Lower body cover of a floor cleaning robot. It hides the running gear and takes light knocks and dirty splashes. 3,000 a year.

Datum: the floor midway between the drive wheels; x left, y rear, z up.

- Steel deck, top at z 150, with M4 threads at (±40, −251) and (±232, −124). A second cover stands on this one at z 177, over the same screws. Large mouldings can be 1 mm off against the steel.
- A water tank, x ±235 and y −35 to 172, its rear corners rounded to a radius of 111 mm, rises through it.
- Bumper: a band round the nose, from z 52 to 94, whose guides reach in through the cover's front, ahead of y −310. Its ends pass outside the cover, back to y −292 on the left and −230 on the right. It moves 6 mm back.
- Drive wheels: 140 mm, x 179 to 234 on both sides.
- Behind y −20, a tool wider than the body rises to z 105.
- Brushes leave to the left through y −284 to −72, up to z 131. A separate door, held to the deck by magnets, closes the side there.
- Camera glass 82 × 20 mm at (0, −386, 153), looking forward and 30 degrees up.

This is a skirt with much cut away, so I mould it in PC-ABS with 3 mm walls: one piece then holds the curved skin, the camera seat and the screw posts. It runs from z 54 to 177 and turns in at the top to a shoulder, whose large opening lets the tank through. The opening's rear corners have a radius of 134 mm, which clears the tank's by 3 mm. At 140 mm they would clear them by only 0.7 mm, and a cover that is 1 mm off would touch the tank.

Four tapered posts, about 12 mm thick, reach down to the deck, so the M4 screws clamp post on steel and don't bend the shoulder. Their holes are 6 mm at the top and 6.6 mm at the foot, so an M4 screw has 1 mm of play each way, as much as the moulding can be off. A coarse clearance hole of 4.8 mm would give it only 0.4 mm. The second cover can be off as well, so I ask its designer for 6 mm holes too, with 12 mm washers under the screw heads.

The nose is cut away up to z 95 for the bumper. From y −39 to the rear, both sides are open up to an arch that rises from about z 112 to 144, which frees the rear tool. The left side opens from y −290 to −51 and up to z 133 for the brushes. A brow surrounds the camera's tilted seat. Gate marks sit in pockets 0.8 mm deep, so the upper cover lies flat.

CAD program (FreeCAD, mm):

```python
"""Base cover."""

import math
import FreeCAD as App
import Part
from FreeCAD import Vector

UP, DOWN = Vector(0, 0, 1), Vector(0, 0, -1)
SIDES = (1, -1)
WALL = 3  # moulded covers
BASE = ((-414, 1400), (196, 1000), (264, -20, 2600), (-268, -100, 6000), (140, 150, 150, 52))
SHOULDER = ((-360, 1000), (193, 1000), (260, 10, 1000), (-260, 10, 1000), (110, 150, 150, 105))  # top of the base
BASE_LOW = 54
CREASE = 139
WAIST_LOW = 177
BUMPER_TOP = 94
WHEEL_ARCH = [(-39, 30), (-33, 112, 28), (60, 134, 100), (230, 146), (230, 30)]
DOOR = [(-290, 40), (-288, 133, 5), (-53, 133, 5), (-51, 40)]
GATE_ROOM = 0.8
CREASE_BLEND = (0.05, 0.09)
NOSE_AT, NOSE_TILT, NOSE_W, NOSE_H, NOSE_BROW = Vector(0, -386, 153), 30, 82, 20, 9
DECK_TOP = 150


def outline(plan, z, grow=0):
    """Eight tangent arcs at height z: four large ones and their corners."""
    front, rear, left, right, corners = plan
    large = [(Vector(0, front[0] + front[1], 0), front[1]), (Vector(left[0] - left[2], left[1], 0), left[2]),
             (Vector(0, rear[0] - rear[1], 0), rear[1]), (Vector(right[0] + right[2], right[1], 0), right[2])]
    circles = []
    for (a, ra), (b, rb), r in zip(large, large[1:] + large[:1], corners):
        span, way = (b - a).Length, (b - a).normalize()
        along = ((ra - r) ** 2 - (rb - r) ** 2 + span**2) / (2 * span)
        aside = UP.cross(way) * math.sqrt((ra - r) ** 2 - along**2)
        circles += [(a, ra), (min(a + way * along + aside, a + way * along - aside, key=lambda v: v.Length), r)]
    ways = [((b - a) * (ra - rb)).normalize() for (a, ra), (b, rb) in zip(circles[-1:] + circles[:-1], circles)]
    return Part.Wire([Part.Arc(*[c + w * (r + grow) + UP * z for w in (p, (p + q).normalize(), q)]).toShape()
                      for (c, r), p, q in zip(circles, ways, ways[1:] + ways[:1])])


def along_edge(edge, t):
    first, last = edge.ParameterRange
    return edge.valueAt(first + (last - first) * t)


def between(first, second, share=0.5):
    """The outline that lies a share of the way from one to another."""
    return Part.Wire([Part.Arc(*[along_edge(a, t) * (1 - share) + along_edge(b, t) * share for t in (0, 0.5, 1)]).toShape()
                      for a, b in zip(first.Edges, second.Edges)])


def rect(u0, u1, v0, v1, r=0):
    return [(u0, v0, r), (u1, v0, r), (u1, v1, r), (u0, v1, r)]


def oblong(w, h, r=0, u=0, v=0):
    return rect(u - w / 2, u + w / 2, v - h / 2, v + h / 2, r)


def both(half):
    """A symmetric outline from its half at positive u."""
    return half + [(-p[0], *p[1:]) for p in half[::-1]]


def spot(axis, at, u, v):
    """A point of a sketch across "x" (y, z), "y" (x, z) or "z" (x, y), or on a plane."""
    if isinstance(axis, App.Placement):
        return axis.multVec(Vector(u, v, at))
    return Vector(*{"x": (at, u, v), "y": (u, at, v), "z": (u, v, at)}[axis])


def sketch(axis, at, corners, grow=0):
    """A polygon of corners (u, v) or (u, v, radius), offset outward by grow."""
    if sum(a[0] * b[1] - b[0] * a[1] for a, b in zip(corners, corners[1:] + corners[:1])) < 0:
        corners = corners[::-1]
    points, runs = [Vector(c[0], c[1], 0) for c in corners], []
    for k, corner in enumerate(corners):
        a, b = (points[k] - points[k - 1]).normalize(), (points[(k + 1) % len(points)] - points[k]).normalize()
        turn = math.atan2(a.cross(b).z, a.dot(b))
        tip = points[k] + (a + b).cross(UP) * (grow / (1 + a.dot(b)))
        if len(corner) < 3 or not corner[2]:
            runs.append([tip])
            continue
        r = max(corner[2] + grow * math.copysign(1, turn), 0.3)
        back = r * math.tan(abs(turn) / 2)
        runs.append([tip - a * back, tip + (b - a).normalize() * (r / math.cos(turn / 2) - r), tip + b * back])
    runs = [[spot(axis, at, p.x, p.y) for p in run] for run in runs]
    edges = []
    for run, after in zip(runs, runs[1:] + runs[:1]):
        if len(run) == 3:
            edges.append(Part.Arc(*run).toShape())
        if (run[-1] - after[0]).Length > 1e-6:
            edges.append(Part.LineSegment(run[-1], after[0]).toShape())
    return Part.Wire(edges)


def prism(axis, corners, start, end):
    """An extrusion between two stations."""
    return Part.Face(sketch(axis, start, corners)).extrude(spot(axis, end, 0, 0) - spot(axis, start, 0, 0))


def rod(point, way, d, length, end=None):
    if end is None:
        return Part.makeCylinder(d / 2, length, point, way)
    return Part.makeCone(d / 2, end / 2, length, point, way)


def tilted(point, degrees):
    """A plane that looks forward and up."""
    return App.Placement(point, App.Rotation(Vector(1, 0, 0), 90 - degrees))


NOSE = tilted(NOSE_AT, NOSE_TILT)


def pairs(points):
    """Each point on the left, then its mirror image."""
    return [Vector(s * x, y, z) for x, y, z in points for s in SIDES]


SCREWS = pairs([(40, -251, WAIST_LOW + WALL), (232, -124, WAIST_LOW + WALL)])  # the points under their heads
POST_HOLE = 6  # gives an M4 screw 1 mm of play each way

NOSE_WINDOW = oblong(NOSE_W, NOSE_H, 9.5)


def nose_scoop(grow):
    mouth = sketch("y", -425, oblong(NOSE_W + 34, 36, 16, v=NOSE_AT.z + 4), -grow)
    return Part.makeLoft([sketch(NOSE, grow, NOSE_WINDOW, 1.5 - grow), mouth], True, True)


def base_body(grow):
    low, crease, top = outline(BASE, BASE_LOW + grow, grow), outline(BASE, CREASE + grow / 2, grow - 1.5), outline(SHOULDER, WAIST_LOW + grow, grow)
    start, end = between(crease, low, CREASE_BLEND[0]), between(crease, top, CREASE_BLEND[1])
    lower = Part.makeLoft([low, start], True, True)
    middle = Part.makeLoft([start, between(between(start, end), crease), end], True, False)
    upper = Part.makeLoft([end, top], True, True)
    body = lower.fuse([middle, upper]).removeSplitter()
    top_face = max(body.Faces, key=lambda f: f.CenterOfMass.z)
    body = body.makeFillet(9 + grow, top_face.Edges)
    brow = Part.makeLoft([sketch(NOSE, grow, NOSE_WINDOW, NOSE_BROW + grow),
                          sketch("y", -355, oblong(NOSE_W + 58, 42, 19, v=NOSE_AT.z), grow)], True, True)  # the brow round the window
    return body.fuse(brow).removeSplitter().cut(nose_scoop(grow))


BASE_OPENING = both([(246, 182, 134), (240, -62), (240, -137, 8), (53, -259, 20)][::-1])  # clears the tank's rear corners by 3
BASE_GATES = [Vector(0, BASE_OPENING[k][1], WAIST_LOW) for k in (0, 3)] + pairs([(BASE_OPENING[1][0], -90, WAIST_LOW)])
BUMPER_GAP = [(-450, 40), (-450, BUMPER_TOP + 1), (-304, BUMPER_TOP + 1, 3), (-303, 40)]

cover = base_body(0).cut(base_body(-WALL))
cover = cover.cut(prism("z", BASE_OPENING, WAIST_LOW - 6, WAIST_LOW + 1))
cover = cover.cut([rod(gate, DOWN, 9, GATE_ROOM, 8.6) for gate in BASE_GATES])  # sink the gate marks
for point in SCREWS:  # posts that stand on the chassis
    cover = cover.fuse([rod(point + DOWN * WALL, DOWN, 22, WALL),
                        rod(point + DOWN * 5, DOWN, 12.4, WAIST_LOW - DECK_TOP - 2, 11.6)])
cover = cover.removeSplitter()
cover = cover.cut(prism("x", WHEEL_ARCH, -300, 300))
cover = cover.cut(prism("x", BUMPER_GAP, -300, 300))
cover = cover.cut(prism("x", DOOR, 200, 300))
cover = cover.cut(prism("y", oblong(NOSE_W - 6, 13, 6, v=NOSE_AT.z), -400, -370))
cover = cover.cut([rod(point + DOWN * WALL, DOWN, POST_HOLE, WAIST_LOW - DECK_TOP, POST_HOLE + 0.6) for point in SCREWS])

result = cover.removeSplitter()
Part.show(result)
```
